A survey drone's autopilot has inertial sensors that must not feel the rotors' vibration. This part carries it above the deck on four rubber dampers.

- Autopilot: 45 × 95 × 32 mm, 110 g, with a plain flat base, centred on the part. It must peel off for repair.
- Dampers: push-in rubber balls, 10 mm high between the sheets that they join. Their necks are 6 mm across and 3 mm long, and the heads stand out 3.8 mm from the neck's axis.
- The deck below has its damper holes on a rectangle 62 mm across and 84 along.
- Loads up to 2.5 g, about 3 N.
- Dry inside, up to about 60 °C.
- 120 a year.

The dampers' necks are made for a 3 mm sheet, and 3 N bends a plate of 3 mm birch ply by only a few hundredths of a millimetre. It is laser-cut and painted.

The four 6 mm holes repeat the deck's 62 × 84 mm pattern, so the dampers stand upright and unstrained. At 31 mm from the middle their heads clear the side of the 45 mm box by 31 − 3.8 − 22.5 = 4.7 mm, so it can be lifted off without disturbing them.

The outline is 80 × 102 mm with 9 mm corners, concentric with the holes. That leaves 6 mm of wood round each neck, enough to push a damper in without splitting the edge.

A 16 × 50 mm slot is cut in the middle. The foam tape that holds the autopilot still has a land 14.5 mm wide on each side of it.

The model, in FreeCAD:

```python
"""Autopilot plate."""

import FreeCAD as App
import Part
from FreeCAD import Vector

SIDES = (1, -1)  # left, right
PLY = 3
DAMPERS = (62, 84)
DAMPER_NECK = 6


def grid(size):
    return [(i * size[0] / 2, j * size[1] / 2) for i in SIDES for j in SIDES]


def hole(x, y, d):
    return Part.makeCylinder(d / 2, PLY, Vector(x, y, -PLY / 2))


def window(w, h):
    """An upright opening about the origin; its ends are round."""
    r = w / 2
    y = h / 2 - r
    z = -PLY / 2
    a, b = Vector(r, y, z), Vector(-r, y, z)
    c, d = Vector(-r, -y, z), Vector(r, -y, z)
    wire = Part.Wire([
        Part.Arc(a, Vector(0, h / 2, z), b).toShape(),
        Part.LineSegment(b, c).toShape(),
        Part.Arc(c, Vector(0, -h / 2, z), d).toShape(),
        Part.LineSegment(d, a).toShape(),
    ])
    return Part.Face(wire).extrude(Vector(0, 0, PLY))


def plate(w, h, r, openings):
    """A flat piece about its middle plane: the rounded outline less the openings."""
    part = Part.makeBox(w, h, PLY, Vector(-w / 2, -h / 2, -PLY / 2))
    corners = [e for e in part.Edges if e.BoundBox.ZLength > PLY / 2]
    return part.makeFillet(r, corners).cut(openings)


dampers = DAMPERS
openings = [window(16, 50)]

result = plate(dampers[0] + 18, dampers[1] + 18, 9, [*[hole(x, y, DAMPER_NECK) for x, y in grid(dampers)], *openings])
Part.show(result)
```
